A sliding door is lifted by a toothed belt at each side. I need the piece that joins one belt to the door's arm.

Datum: the middle of the belt's upright run. The belt is 6 mm wide and 1.4 mm thick, with teeth at 2 mm pitch facing rearward. Its outer edge is 14 mm from the arm's inner face. The arm is 1.5 mm steel with two 3.4 mm holes, 12 mm apart along the belt and 6.5 mm in front of its middle; screws come from outside, and their heads must be flat. On the other side, a fixed steel wall stands 2 mm from the belt's inner edge, and the piece travels 260 mm along it. The belt is endless and already hangs in place.

If a guest leans on the door, one belt pulls with 150 N. Two a robot, 6,000 a year.

An endless belt cannot be threaded in, so the clamp is pushed onto it from the side. It has a slot open toward the steel wall, with nine moulded teeth at 2 mm pitch. At 150 N each tooth takes about 17 N.

Fine teeth and slender posts call for injection moulding. Acetal is strong and slides well if the clamp ever brushes the wall.

The body is 8.2 mm deep: a 1.9 mm floor and walls that reach just past the belt's edge, leaving 1.8 mm to the wall. Two posts of 5.8 mm diameter and 12 mm length bridge the rest of the way to the arm. Cored holes run through them for thread-forming 2.9 mm screws with flat heads. Two webs, 1.5 mm thick, join the posts over their full length.

The belt pulls 17 mm from the arm's face. That tilts the clamp with 150 × 17 = 2,550 N mm, which the posts, 12 mm apart, turn into about 210 N on one screw. A 9.5 mm screw has 8 mm in the post.

Standing alone, the posts would bend too far as well. Each takes 75 N along the belt and, since the belt runs 6.5 mm behind them, 150 × 6.5 / 12 = 81 N across it: 110 N together. Counted as hinged at the arm, as in the sum for the screws, a post sees 110 × 12, about 1,330 N mm, at its root. The bored section there has a modulus of 19 mm³, so the stress is about 70 MPa, and acetal yields at about 65. A single web between them would help only along the belt: the force across it could still leave 81 × 12 / 19, about 51 MPa. So two webs, 3.8 mm apart from middle to middle, make a box of the posts. It is hollow and open toward the arm, which keeps the moulded walls even.

The box bends with at most the same 2,550 N mm. The posts alone give it a modulus of 160 mm³ at its thinner end, so that is 16 MPa. The belt's offset twists it with 150 × 6.5 = 975 N mm. At the arm, where draft leaves the webs 1.25 mm thick, this shears them with 975 / (2 × 12 × 3.8 × 1.25), about 9 MPa, and the pull adds 150 / (12 × 2 × 1.25) = 5 MPa. Bending and shear together come to about 29 MPa, less than half of the yield.

The model, in CadQuery:

```python
"""Upper belt clamp. x = y = 0 at the middle of the belt, x to the rear and y along the belt.
z points to the arm; z = 0 is the back of the clamp's floor, 5 mm from the belt's middle."""

import math
import cadquery as cq


def tan(degrees):
    return math.tan(math.radians(degrees))


SIDES = (1, -1)  # signs for the two walls, the two posts and the two webs
DRAFT, EDGE_DRAFT = 1, 0.6  # moulded walls and edges lean by this
PILOT = {2.9: 2.3, 3.5: 2.8, 4.2: 3.3}  # holes for thread-forming screws
DOOR_STEP = 12  # length of the posts, from the back of the clamp's floor to the arm
BELT_T = 1.4
CLAMP_POST, CLAMP_PITCH, CLAMP_T = 6.5, 12, 8.2


def rounded(width, height, radius):
    return cq.Sketch().rect(width, height).vertices().fillet(radius)


def cones(plane, centres, d, length, draft=DRAFT):
    """Drafted pins that stand on a plane, d at the root."""
    cone = cq.Solid.makeCone(d / 2, d / 2 - length * tan(draft), length)
    return plane.pushPoints(centres).eachpoint(lambda loc: cone.moved(loc), True)


posts = [(-CLAMP_POST, s * CLAMP_PITCH / 2) for s in SIDES]
floor = 1.9
up = cq.Workplane("XY")
down = cq.Workplane(cq.Plane(origin=(0, 0, 0), xDir=(1, 0, 0), normal=(0, 0, -1)))
inside = down.workplane(offset=floor)

part = down.pushPoints([(-3.25, 0)]).placeSketch(rounded(13.5, 19, 1)).extrude(floor)
walls = (
    inside.pushPoints([(s * (BELT_T / 2 + 1.2), 0) for s in SIDES])
    .placeSketch(rounded(2.4, 19, 0.4))
    .extrude(CLAMP_T - floor, combine=False, taper=EDGE_DRAFT)
)
teeth = cones(inside, [(BELT_T / 2, 2 * k) for k in range(-4, 5)], 1.1, CLAMP_T - floor - 0.2, EDGE_DRAFT)
blocks = (
    inside.pushPoints([(x + 1, y) for x, y in posts])
    .placeSketch(rounded(8, 5.4, 0.8))
    .extrude(CLAMP_T - floor, combine=False, taper=EDGE_DRAFT)
)
part = part.union(walls).union(teeth).union(blocks)

part = part.union(cones(up, posts, 5.8, DOOR_STEP))
for s in SIDES:  # two webs make a box of the posts, open toward the arm
    web = (
        up.pushPoints([(s * 1.9 - CLAMP_POST, 0)])
        .placeSketch(rounded(1.5, CLAMP_PITCH, 0.4))
        .extrude(DOOR_STEP, combine=False, taper=EDGE_DRAFT)
    )
    part = part.union(web)

# Cored holes for thread-forming screws
part = part.cut(cones(down.workplane(offset=-DOOR_STEP), posts, PILOT[2.9] + 0.1, DOOR_STEP + CLAMP_T, EDGE_DRAFT))

result = part
```
